In a field robot, a 6 kg battery of 138 x 229 mm stands on the floor of a larger plastic box, and something must keep it in the middle while the robot jolts over clods. Seen from the middle of the box, the floor is 160 x 266 mm with rounded corners, two upright M6 rods stand 122 mm from the middle on the long axis, and 6 mm drain holes in one end wall have their centres 23 mm above the floor. Allow for 60 N sideways in any direction, damp, and ten pieces a year.

Only sideways location is asked for, so the battery keeps its full seat on the box's floor and the pad is a frame around its foot. Closed-cell foam takes up no water and gives a little under jolts. Cut flat by laser, it needs no tool.

The outside is 160 x 266 mm and fills the floor. The opening is 138 x 229 mm, the battery's own size, which leaves 11 mm of foam at the sides and 18.5 mm at the ends. On the battery's end, 60 N over 138 x 20 mm is only 0.02 MPa.

A slot 8 mm wide runs on from the opening to 125.5 mm from the middle at each end, and lets the rods pass. The height is 20 mm because the drains' lower edges are there; a taller pad would cover them.

CAD program (OpenSCAD, mm):

```openscad
// Battery pad. A foam frame that centres the battery in its tub

$fn = 96;

TUB_FOOT = [166, 272];
TUB_WALL = 3;
BATTERY = [138, 229, 208];
PAD_T = 20;
HOLD_Y = 122;

module oblong(size, r) {
    offset(r = r)
        square([size[0] - 2 * r, size[1] - 2 * r], center = true);
}

linear_extrude(height = PAD_T)
    difference() {
        oblong([TUB_FOOT[0] - 2 * TUB_WALL, TUB_FOOT[1] - 2 * TUB_WALL], 6);
        oblong([BATTERY[0], BATTERY[1]], 5);
        oblong([8, 2 * HOLD_Y + 7], 3);
    }
```
